This part closes the front of a servo motor and bolts it to the machine. Datum: mounting face z = 0, z towards the motor.

- Machine: 140 mm square, pilot 110 j6 projecting 3.5 mm, four M10 bolts on a 165 mm circle at 45°.
- Housing: end face at z = 14, bore 126 mm, joint sealed by a 1.5 mm O-ring. Four M6 tie bolts at (±38.9, ±60.0) reach z = 5.5 and pull 3.3 kN each. A 4 mm dowel at (60.0, 38.9) stands 5 mm proud.
- Bearing: 62 x 16 mm from z = 14.8, sliding, pushed rearwards by a wave spring 2.8 mm high.
- Shaft seal 30 x 52 x 7 on a track from z = 0 to 13. A circlip turns behind it, 39 mm across.
- An M5 earth pillar with a 7.5 mm stud on the side at x = -70.
- The winding begins at z = 37.
- Loads: 1,220 N across the bearing, 43 N m about the axis.
- IP65; 3,000 a year.

The machine and the housing fix both faces 14 mm apart, and four bolt threads must fit between them. That solid rim is too thick for pressure casting, so the flange is A356 from a gravity die, with 1.2 mm of stock where it is turned.

Inside the rim the metal thins to a 5 mm web with eight ribs. The first rib stands at 22.5°: with a rib at 90°, one of the three 3 mm dimples in the web would fall on it and cut it through. This leaves over 1.5 mm between each dimple and the nearest rib. The dimples are sunk 3 mm into the web's front and leave 2 mm of it. The bearing boss has at least 4 mm of wall round the 62 mm seat; 1,220 N on 62 x 16 mm is only 1.2 MPa. The seat runs from z = 12 to 32, so the spring has its floor and the winding stays 5 mm away.

A 2 mm ring between spring and seal backs both; its 46 mm bore clears the circlip. The rear spigot is 6 mm long, 0.06 mm under the housing's bore, and carries the O-ring groove.

The tie bolts engage 8.5 mm. Their threads are cut 10.2 mm deep and end blind, short of the mounting face. The earth pillar gets a spot-faced seat.

CAD program (FreeCAD, mm):

```python
"""Front flange."""

import math
import FreeCAD as App
import Part
from FreeCAD import Vector

DRAFT = 2
GRAVITY_STOCK = 1.2  # on turned faces; the flange is too thick for a pressure die, and is poured into a gravity die
PITCH = {3: 0.5, 4: 0.7, 5: 0.8, 6: 1, 8: 1.25}
TAP_DRILL = {3: 2.5, 4: 3.3, 5: 4.2, 6: 5, 8: 6.8}
DRILL_POINT = 140
LEAD_IN = 0.5
EDGE_BREAK = 0.5  # on cut edges that a hand meets
SPIGOT_PLAY = 0.06
FLANGE = 140
FLANGE_T = 14
FLANGE_CORNER = 10
FLANGE_DRAFT = 1.3
MOUNT_PCD, MOUNT_HOLE = 165, 11
PILOT_D, PILOT_H, PILOT_BORE = 110, 3.5, 101
RECESS_FLOOR = 7
FLANGE_WEB = 5
FLANGE_RIBS, FLANGE_RIB_W, FLANGE_RIB_AT = 8, 3, 4
SEAL_BOSS_D, SEAL_BOSS_AT = 61, 2.5
SEAL_STEP_D, SEAL_STEP_AT = 65, 5
DIMPLE_PCD, DIMPLE_D, DIMPLE_DEPTH = 71, 3, 3
FRONT_BOSS_D = 70
SEAL_LIP_D = 46
SPIGOT_L, SPIGOT_WALL = 6, 4
EARTH_Y, EARTH_AT = 46, 7
EARTH_SEAT_D, EARTH_SEAT_DEPTH = 10, 1.5
EARTH_TAP = 9.5
GROOVE_W, GROOVE_DEPTH = 2, 1.15
GROOVE_FROM = 1.5  # from the shoulder of a spigot
TIE_R, TIE_ANGLE = 71.5, 33  # the tie bolts: distance from the axis, and angle from the y axis
TIE_TAP = 10.2
FRONT_BORE = 126
DOWEL, DOWEL_SUNK, DOWEL_HOLE = (4, 12), 7, 4.1  # diameter and length, depth in the housing, hole in the flange; it clocks the flange to the housing
FRONT_BEARING = (30, 62, 16)  # 6206, slides in the flange
SEAL = (30, 52, 7)  # DIN 3760 AS
SEAL_AT = 3
SPRING_AT = 12
SPRING_H = 2.8
FRONT_BEARING_AT = SPRING_AT + SPRING_H
FRONT_BOSS_END = FRONT_BEARING_AT + FRONT_BEARING[2] + 1.2
DOWEL_PROUD = DOWEL[1] - DOWEL_SUNK


def polar(r, degrees):
    return r * math.cos(math.radians(degrees)), r * math.sin(math.radians(degrees))


def lean(depth, degrees):
    return depth * math.tan(math.radians(degrees))


TIE_X, TIE_Y = polar(TIE_R, 90 - TIE_ANGLE)
TIES = [(sx * TIE_X, sy * TIE_Y) for sx in (-1, 1) for sy in (-1, 1)]
DOWEL_XY = (TIE_Y, TIE_X)
MOUNT_HOLES = [polar(MOUNT_PCD / 2, 45 + 90 * k) for k in range(4)]
DIMPLES = [polar(DIMPLE_PCD / 2, 90 + 120 * k) for k in range(3)]
ORIGIN, Z_AXIS = Vector(0, 0, 0), Vector(0, 0, 1)


def outline(points, radii):
    """A closed wire through the points, each corner rounded by its radius (0 for a sharp one)."""
    path = []
    for i, (p, radius) in enumerate(zip(points, radii)):
        if not radius:
            path.append([p])
            continue
        u = (points[i - 1] - p).normalize()
        v = (points[(i + 1) % len(points)] - p).normalize()
        half = u.getAngle(v) / 2
        reach = radius / math.tan(half)
        middle = p + (u + v).normalize() * (radius / math.sin(half) - radius)
        path.append([p + u * reach, middle, p + v * reach])
    edges = []
    for i, corner in enumerate(path):
        edges.append(Part.LineSegment(path[i - 1][-1], corner[0]).toShape())
        if len(corner) > 1:
            edges.append(Part.Arc(*corner).toShape())
    return Part.Wire(edges)


def rectangle(length, width, z, radius=0):
    x, y = length / 2, width / 2
    return outline([Vector(-x, -y, z), Vector(x, -y, z), Vector(x, y, z), Vector(-x, y, z)], [radius] * 4)


def flange_outline(size, z, radius):
    """The rounded square of the flange, with its corners and its +x side as splines."""
    edges = []
    for edge in rectangle(size, size, z, radius).Edges:
        if isinstance(edge.Curve, Part.Circle) or edge.CenterOfMass.x > size / 2 - 0.01:
            edge = edge.toNurbs().Edges[0]
        edges.append(edge)
    return Part.Wire(edges)


def half_section(*corners):
    """A section to revolve about z: corners (r, z), or (r, z, radius) where one is rounded."""
    points = [Vector(c[0], 0, c[1]) for c in corners]
    return Part.Face(outline(points, [c[2] if len(c) > 2 else 0 for c in corners]))


def turned(*corners):
    return half_section(*corners).revolve(ORIGIN, Z_AXIS, 360)


def drill_depth(thread, depth):
    return depth + 1.6 * PITCH[thread]


def tapped_hole(thread, depth):
    """A blind tapped hole from z = 0 down, with the tap drill's run-on and point."""
    core, floor = TAP_DRILL[thread] / 2, drill_depth(thread, depth)
    return turned((0, 0), (thread / 2, 0), (thread / 2, -depth), (core, -depth), (core, -floor), (0, -floor - lean(core, 90 - DRILL_POINT / 2)))


def spigot(d, shoulder, way, length=SPIGOT_L):
    """Corners of a turned spigot with its O-ring groove and lead-in, from the shoulder to its end."""
    r = (d - SPIGOT_PLAY) / 2
    steps = [(r, 0), (r, GROOVE_FROM), (d / 2 - GROOVE_DEPTH, GROOVE_FROM), (d / 2 - GROOVE_DEPTH, GROOVE_FROM + GROOVE_W), (r, GROOVE_FROM + GROOVE_W), (r, length - LEAD_IN), (r - LEAD_IN, length)]
    return [(x, shoulder + way * z) for x, z in steps]


def front_flange_blank():
    stock = GRAVITY_STOCK
    pilot, spigot_r, recess = PILOT_D / 2 + stock, FRONT_BORE / 2 + stock, PILOT_BORE / 2
    nose, back, end = -PILOT_H - stock, FLANGE_T + stock, FLANGE_T + SPIGOT_L + stock
    hollow, web, boss_end = FRONT_BORE / 2 - SPIGOT_WALL, RECESS_FLOOR + FLANGE_WEB, FRONT_BOSS_END + stock
    bearing, seal, lip, lip_at = FRONT_BEARING[1] / 2 - stock, SEAL[1] / 2 - stock, SEAL_LIP_D / 2 - stock, SEAL_AT + SEAL[2] - stock

    inset = lean(back + stock, FLANGE_DRAFT)
    plate = Part.makeLoft([
        flange_outline(FLANGE, back, FLANGE_CORNER),
        flange_outline(FLANGE - 2 * inset, -stock, FLANGE_CORNER - inset)], True, True)
    plate = plate.cut(Part.makeCylinder(hollow + 2, 4 * FLANGE_T, Vector(0, 0, -2 * FLANGE_T)))
    body = turned(
        (spigot_r + lean(SPIGOT_L, DRAFT), -stock), (pilot + lean(PILOT_H, DRAFT), -stock), (pilot, nose), (recess, nose),  # pilot
        (recess - lean(RECESS_FLOOR - nose, DRAFT + 1), RECESS_FLOOR, 1.5), (SEAL_STEP_D / 2 + 0.2, RECESS_FLOOR, 0.8), (SEAL_STEP_D / 2, SEAL_STEP_AT),  # recess
        (SEAL_BOSS_D / 2 + 0.2, SEAL_STEP_AT, 0.8), (SEAL_BOSS_D / 2, SEAL_BOSS_AT - stock), (seal, SEAL_BOSS_AT - stock),  # seal boss
        (seal - lean(SEAL[2], DRAFT + 1), lip_at, 1), (lip - 0.3, lip_at), (lip, SPRING_AT + stock),
        (bearing - lean(boss_end - SPRING_AT, DRAFT), SPRING_AT + stock, 1), (bearing, boss_end), (FRONT_BOSS_D / 2, boss_end),  # bearing boss
        (FRONT_BOSS_D / 2 + lean(boss_end - web, DRAFT), web, 2), (hollow - lean(end - web, DRAFT + 1), web, 2), (hollow, end), (spigot_r, end), (spigot_r + lean(SPIGOT_L, DRAFT), back))
    blank = plate.fuse(body).removeSplitter()

    rib_l, rib_top = (PILOT_BORE - SEAL_BOSS_D) / 2 + 3, RECESS_FLOOR + 1
    inset = lean(rib_top - FLANGE_RIB_AT, 6)
    rib = Part.makeLoft([
        rectangle(rib_l, FLANGE_RIB_W, rib_top),
        rectangle(rib_l - 2 * inset, FLANGE_RIB_W - 2 * inset, FLANGE_RIB_AT)], True, True)
    rib = rib.translated(Vector((SEAL_BOSS_D + PILOT_BORE) / 4, 0, 0))
    ribs = [rib.rotated(ORIGIN, Z_AXIS, (k + 0.5) * 360 / FLANGE_RIBS) for k in range(FLANGE_RIBS)]  # turned by half a step, clear of the dimples
    return blank.multiFuse(ribs).removeSplitter()


far, seat, seal, lip = FLANGE, FRONT_BEARING[1] / 2, SEAL[1] / 2, SEAL_LIP_D / 2
flange = front_flange_blank()
flange = flange.cut(turned(
    (far, 0), (PILOT_D / 2, 0), (PILOT_D / 2, LEAD_IN - PILOT_H), (PILOT_D / 2 - LEAD_IN, -PILOT_H),
    (PILOT_BORE / 2 + EDGE_BREAK, -PILOT_H), (PILOT_BORE / 2 - EDGE_BREAK, 2 * EDGE_BREAK - PILOT_H), (0, 2 * EDGE_BREAK - PILOT_H), (0, -10), (far, -10)))
flange = flange.cut(turned((far, FLANGE_T), *spigot(FRONT_BORE, FLANGE_T, 1), (PILOT_BORE / 2, FLANGE_T + SPIGOT_L), (PILOT_BORE / 2, 40), (far, 40)))
flange = flange.cut(turned(
    (0, 0), (SEAL_STEP_D / 2, 0), (SEAL_STEP_D / 2, SEAL_BOSS_AT), (seal + LEAD_IN, SEAL_BOSS_AT), (seal, SEAL_BOSS_AT + LEAD_IN), (seal, SEAL_AT + SEAL[2]), (lip, SEAL_AT + SEAL[2]),
    (lip, SPRING_AT), (seat, SPRING_AT), (seat, FRONT_BOSS_END - LEAD_IN), (seat + LEAD_IN, FRONT_BOSS_END), (FRONT_BOSS_D, FRONT_BOSS_END), (FRONT_BOSS_D, 40), (0, 40)))
for x, y in MOUNT_HOLES:
    flange = flange.cut(Part.makeCylinder(MOUNT_HOLE / 2, 4 * FLANGE_T, Vector(x, y, -2 * FLANGE_T)))
flange = flange.removeSplitter()

for z in (0, FLANGE_T):  # the outline and the mounting holes are broken on both faces
    centre = Part.Vertex(0, 0, z)
    rims = [e for e in flange.Edges if abs(e.CenterOfMass.z - z) < 0.01]
    flange = flange.makeChamfer(EDGE_BREAK, [e for e in rims if e.distToShape(centre)[0] > FRONT_BORE / 2])

for x, y in DIMPLES:
    flange = flange.cut(Part.makeCylinder(DIMPLE_D / 2, 2 * DIMPLE_DEPTH, Vector(x, y, RECESS_FLOOR - DIMPLE_DEPTH)))
for x, y in TIES:
    flange = flange.cut(tapped_hole(6, TIE_TAP).translated(Vector(x, y, FLANGE_T)))
dowel_depth = DOWEL_PROUD + LEAD_IN
flange = flange.cut(Part.makeCylinder(DOWEL_HOLE / 2, 2 * dowel_depth, Vector(*DOWEL_XY, FLANGE_T - dowel_depth)))

# outside earth terminal
earth, outward = Vector(EARTH_SEAT_DEPTH - FLANGE / 2, EARTH_Y, EARTH_AT), Vector(-1, 0, 0)
flange = flange.cut(Part.makeCylinder(EARTH_SEAT_D / 2, 2, earth, outward))
earth_hole = tapped_hole(5, EARTH_TAP)
earth_hole.Placement = App.Placement(earth, App.Rotation(Z_AXIS, outward))
flange = flange.cut(earth_hole)

result = flange.removeSplitter()
Part.show(result)
```
